- Operators open this door in an analyzer's left side, without tools and with at most 20 N, to change reagent bottles. It opens at least 90°.
- Datum: centre plane, front plane, bench (x right, y back, z up). Outer face x -160.
- Opening: y 0 to 191.5, z 11.5 to 292.5.
- Pivots: 7 mm pins at (-151, 180.5), with shoulders at z 12.5 below and z 292 above.
- Behind it: the front frame's folded edge, back to y 13, from x -158.5 inward; the floor's upturned edge from y 196; a bottle tray from x -133.
- Pull cup, open toward the door, on its inner face: inside y 17 to 59, z 142 to 166. Screw holes 3.4 mm at y 38, z 134 and 174. It carries the magnet.
- Reagent drips; wiped with disinfectant.
- Yearly need: 2,000.

A flat sheet with two folded edges makes both the door and its hinge. Top and bottom turn in 16 mm, and each flange has a 7.4 mm hole for its pivot pin. With 12 mm flanges the holes would break through the edge, as they reach 12.7 mm in.

The flanges start at y 15, 2 mm behind the frame's folded edge. The rear corner lies 13.1 mm from the pivot (9 and 9.5 mm), so it sweeps to y 193.6 and misses the floor's edge by 2.4 mm. Heights leave 1 mm of play under the upper shoulder.

The finger window is 30 x 20 mm and set back from the cup's front end. That leaves a 9 mm lip of sheet to pull on, far from the pivot, where the least force is needed. Studs pressed into two 3 mm holes hold the cup, so no screw shows outside.

It is 1 mm DC01 steel, turret punched and bent, with edges brushed for bare hands, then powder-coated.

CAD program (build123d, mm):

```python
"""Reagent door."""

import math
from build123d import *

RIGHT = (1, 0, 0)
BACK = (0, 1, 0)
UP = (0, 0, 1)
DOWN = (0, 0, -1)
CUT = Mode.SUBTRACT
HALF = 160
T = 1.5
SKIN = 1
SIDE = HALF - SKIN
EDGE_BREAK = 0.2  # on the cut edges of the outer panels
DOOR_Y = 190
DOOR_Z = (12.5, 291)
PIVOT = (-151, 180.5)
BUSH = (7, 10, 7)
PULL = Location(Plane((-SIDE, 38, 154), BACK, RIGHT))
PULL_STUDS = [PULL * Pos(0, y, -SKIN) for y in (-20, 20)]


def block(x0, x1, y0, y1, z0, z1, mode=Mode.ADD):
    with Locations(((x0 + x1) / 2, (y0 + y1) / 2, (z0 + z1) / 2)):
        Box(abs(x1 - x0), abs(y1 - y0), abs(z1 - z0), mode=mode)


def rod(d, z0, z1, places=(Pos(),), mode=Mode.ADD):
    with Locations(*[p * Pos(0, 0, (z0 + z1) / 2) for p in places]):
        Cylinder(d / 2, abs(z1 - z0), mode=mode)


def holes(places, d, depth=4):
    rod(d, -depth, 2, places, CUT)


def flange(a, b, out, up, leg, t=T, r=None):
    """A bend and its leg. a to b is the outside corner; the leg turns from the way out to the way up."""
    r, plane = r or t, Plane(a, out, Vector(out).cross(Vector(up)))
    with BuildSketch(plane) as section:
        with Locations((-r - t, r + t)):
            Circle(r + t)
            Circle(r, mode=CUT)
            Rectangle(r + t, r + t, align=(Align.MIN, Align.MAX), mode=Mode.INTERSECT)
        with Locations((0, r + t)):
            Rectangle(t, leg - r - t, align=(Align.MAX, Align.MIN))
    extrude(section.sketch, math.dist(a, b), dir=Vector(b) - Vector(a))


def break_edges(sheet, size):
    """Chamfers a bent sheet's outline and windows on both its sides; size 0 leaves it as punched."""
    sides, rims, burrs = list(sheet.faces().sort_by(SortBy.AREA)[-2:]), {f: f.edges() for f in sheet.faces()}, []
    for face in sides:
        for edge in rims[face]:
            beside = next(f for f in rims if f != face and edge in rims[f])
            a, b = face.normal_at(edge @ 0), beside.normal_at(edge @ 0)
            if a.dot(b) > 0.9 and beside not in sides:  # a side runs on round each bend
                sides.append(beside)
            elif a.dot(b) < 0.9 and size and not edge.is_closed:
                burrs.append(Solid.sweep(Face.make_rect(size * math.sqrt(2), size * math.sqrt(2), Plane(edge @ 0, a + b, edge % 0)), edge))
    if burrs:
        add(burrs, mode=CUT)


edge_break = EDGE_BREAK

low, high = DOOR_Z
with BuildPart() as door:
    block(-HALF, -SIDE, 1, DOOR_Y, low + 2 * SKIN, high - 2 * SKIN)
    flange((-HALF, 15, low), (-HALF, DOOR_Y, low), DOWN, RIGHT, 16, SKIN)
    flange((-HALF, 15, high), (-HALF, DOOR_Y, high), UP, RIGHT, 16, SKIN)
    with Locations(PULL * Pos(3, 0, 0)):
        Box(30, 20, 4, mode=CUT)
    holes(PULL_STUDS, 3)
    rod(BUSH[0] + 0.4, low, high, [Pos(*PIVOT)], CUT)
    break_edges(door, edge_break)

result = door.part
```
